- Job: holds the stepper motor that drives a belt slide, behind the frame of a small charging station.
- Datum: a point on the rear face of a horizontal 20 mm slotted arm, on its centre line, in the belt's plane. x outward along the arm, y backward, z up.
- The arm runs from x = −33 (a post) to x = +17; its slot takes M5 nuts.
- Motor: 42 mm square, 38 long, 0.27 kg; 22 mm pilot, four M3 threads on a 31 mm square. Its front face is at x = −20, shaft outward; axis at y = 28.5, z = 33.2. The pulley's hub begins 8.5 mm from that face.
- The belt runs forward from the pulley and must be tightened here, by about 3 mm.
- Belt pull: 24 N at rest, up to 37 N when the motor stalls.
- Dry room, 5 a year.

The arm's face and the motor's face are square to each other, so one bent angle joins them. At five a year it is laser-cut from 2.28 mm 5052-H32, which bends well, and folded once.

The foot lies on the arm, 20 mm high like the arm itself, with two M5 holes at x = −7 and +8. The web stands at the motor's face and rises 23 mm past its axis, which leaves a 2 mm rim round the 42 mm body.

All five motor openings are slots, 3 mm between centres, along the belt. The motor slides back to tighten it, and the 22.5 mm centre slot guides the pilot. Web and screw heads take about 4 mm of the 8.5 mm before the pulley.

At stall the belt bends the 20 x 2.28 mm fold with 37 x 19 = 700 N·mm (40 MPa) and twists it with 37 x 39.6 = 1,465 N·mm (45 MPa), as the tight strand can lie 6.4 mm above the motor's axis. Both are well below yield. The lower rear corner carries nothing and is cut away.

CAD program (CadQuery, mm):

```python
"""Y motor bracket. The origin is on the arm's rear face, at the datum's x = -20; here x runs outward, y down and z backward."""

import math
import cadquery as cq

m3_clear = 3.4
m5_clear = 5.5
sheet, bend_r = 2.28, 2.5  # thickness and inside bend radius
profile = 20
half = profile / 2
motor_holes = 31
motor_pilot = 22
belt_t = 0.65
pulley_d = 12.22
pulley_out = 20
frame_d = 415
stub_z = 140
y_rail_x = 233
end_plate_top = 180
y_belt_z = end_plate_top - belt_t - pulley_d / 2
y_motor_y = 236
y_motor_x = y_rail_x - pulley_out
y_bracket_screws, y_bracket_end, y_bracket_rim, tension = (226, 241), 249, 23, 3

bend_out = bend_r + sheet
length = y_bracket_end - y_motor_x
motor_y, motor_z = stub_z - y_belt_z, y_motor_y - frame_d / 2
mid = math.sqrt(0.5)

# foot and bend
foot = (
    cq.Workplane("XZ")
    .moveTo(length, 0)
    .lineTo(bend_out, 0)
    .threePointArc((bend_out * (1 - mid), bend_out * (1 - mid)), (0, bend_out))
    .lineTo(sheet, bend_out)
    .threePointArc((bend_out - bend_r * mid, bend_out - bend_r * mid), (bend_out, sheet))
    .lineTo(length, sheet)
    .close()
    .extrude(half, both=True)
    .faces(">X").edges("|Z").fillet(2)
)
screws = (
    cq.Workplane("XY")
    .pushPoints([(x - y_motor_x, 0) for x in y_bracket_screws])
    .circle(m5_clear / 2)
    .extrude(sheet)
)

# web, with slots for the belt tension
web = (
    cq.Workplane("YZ")
    .polyline([
        (half, bend_out),
        (motor_y - y_bracket_rim, bend_out),
        (motor_y - y_bracket_rim, motor_z + y_bracket_rim),
        (motor_y + y_bracket_rim, motor_z + y_bracket_rim),
        (half, motor_z - half),
    ])
    .close()
    .extrude(sheet)
    .edges("|X").edges(">Z").fillet(3)
    .edges("|X").edges(">Y").edges(">Z").fillet(3)
    .edges("|X").edges("<Y").edges("<Z").fillet(2)
)
motor = cq.Workplane("YZ", origin=(0, motor_y, motor_z))
pilot = motor.slot2D(tension + motor_pilot + 0.5, motor_pilot + 0.5, 90).extrude(sheet)
motor_screws = (
    cq.Workplane("YZ", origin=(0, motor_y, motor_z))
    .rarray(motor_holes, motor_holes, 2, 2)
    .slot2D(tension + m3_clear, m3_clear, 90)
    .extrude(sheet)
)

result = foot.cut(screws).union(web.cut(pilot).cut(motor_screws))
```
